- An intermediate shaft in a robot's base: one gear drives it, and it drives the next.
- Positions run along the shaft from the end away from the wheel that drives it.
- 0 to 10 mm and 42 to 52 mm: ball bearings 12 × 32 × 10 mm.
- 12 to 26 mm: it drives a wheel of module 1.5 with 75 teeth, on a shaft 69 mm away.
- 27 to 39 mm: it is driven by a wheel with a 17 mm bore and a 5 × 5 × 12 mm key.
- Torque: 15 N m rated, 25 N m peak, reversing; 560 rpm.
- Splashed with gear oil; play in the mesh is set at assembly.
- 1,000 a year.

Centre distance and mate fix the pinion: 2 × 69 / 1.5 − 75 = 17 teeth, about the fewest that a 20° hob cuts without undercut. Their root diameter is 21.75 mm. A separate gear on a 17 mm shaft would have no metal left over its keyway, so the teeth are cut on the shaft.

At peak, 25 / 0.01275 = 1.96 kN acts on a 14 mm face, about 310 MPa at the root, and it reverses. That calls for 16MnCr5, hobbed soft and then case-hardened. The toothed part is 16 mm long, 1 mm more than its mate at each end.

The wheel's seat is 17.05 mm, a shrink fit backed by the key. A 17 mm collar, 1 mm long, holds the first bearing off the teeth and touches only its inner ring. The seats are ground after hardening. The flanks need grinding too, by a gear maker.

CAD program (CadQuery, mm):

```python
"""Short pinion. It lies along z, and the brief's 0 mm is at z = 92."""

import math
import cadquery as cq

LEAD_IN = 0.5
TIGHT = 0.05
SNUG = 0.01


def polar(radius, angle):
    return radius * math.cos(math.radians(angle)), radius * math.sin(math.radians(angle))


SECOND = (1.5, 17)
BACKLASH = 0.005  # off the teeth of each gear, as set
JOINT = 134
FIRST_KEY = (5, 12, 126, 5.5)


def turned(diameter, start, end):
    return cq.Workplane("XY", origin=(0, 0, start)).circle(diameter / 2).extrude(end - start)


def teeth(module, count, start, end):
    """A prism of 20 degree involute teeth; one tooth stands on +x."""
    pitch_r = module * count / 2
    base_r, root_r, top_r = pitch_r * math.cos(math.radians(20)), pitch_r - 1.25 * module, pitch_r + 1.1 * module

    def involute(r):
        return math.tan(math.acos(base_r / r)) - math.acos(base_r / r)

    def half(r):
        return math.degrees((math.pi / 2 - BACKLASH / module) / count + involute(pitch_r) - involute(max(r, base_r)))

    def at(r, side, tooth):
        return polar(r, 360 * tooth / count + side * half(r))

    steps = 4
    flank = [base_r + (top_r - base_r) * (k / steps) ** 1.4 for k in range(steps + 1)]
    outline = cq.Workplane("XY", origin=(0, 0, start)).moveTo(*at(root_r, -1, 0))
    for k in range(count):
        if k:
            outline = outline.lineTo(*at(root_r, -1, k))
        outline = (
            outline.lineTo(*at(flank[0], -1, k))
            .threePointArc(at(flank[1], -1, k), at(flank[2], -1, k))
            .threePointArc(at(flank[3], -1, k), at(flank[4], -1, k))
            .lineTo(*at(flank[4], 1, k))
            .threePointArc(at(flank[3], 1, k), at(flank[2], 1, k))
            .threePointArc(at(flank[1], 1, k), at(flank[0], 1, k))
            .lineTo(*at(root_r, 1, k))
        )
    return outline.close().extrude(end - start)


def key_shape(key, height):
    width, length, place, floor = key
    return cq.Workplane("YZ", origin=(floor, 0, place)).slot2D(length, width, 90).extrude(height)


pinion = (
    turned(28.5, 103, 119)
    .faces("<Z or >Z").edges().chamfer(LEAD_IN)
    .intersect(teeth(*SECOND, 103, 119))
)
seat = turned(17 + TIGHT, 119, JOINT).faces(">Z").edges().chamfer(LEAD_IN)

shaft = (
    turned(12 + SNUG, 92, 144)
    .faces("<Z or >Z").edges().chamfer(LEAD_IN)
    .union(turned(17, 102, 103))
    .union(pinion)
    .union(seat)
    .cut(key_shape(FIRST_KEY, 5))
)

result = shaft
```
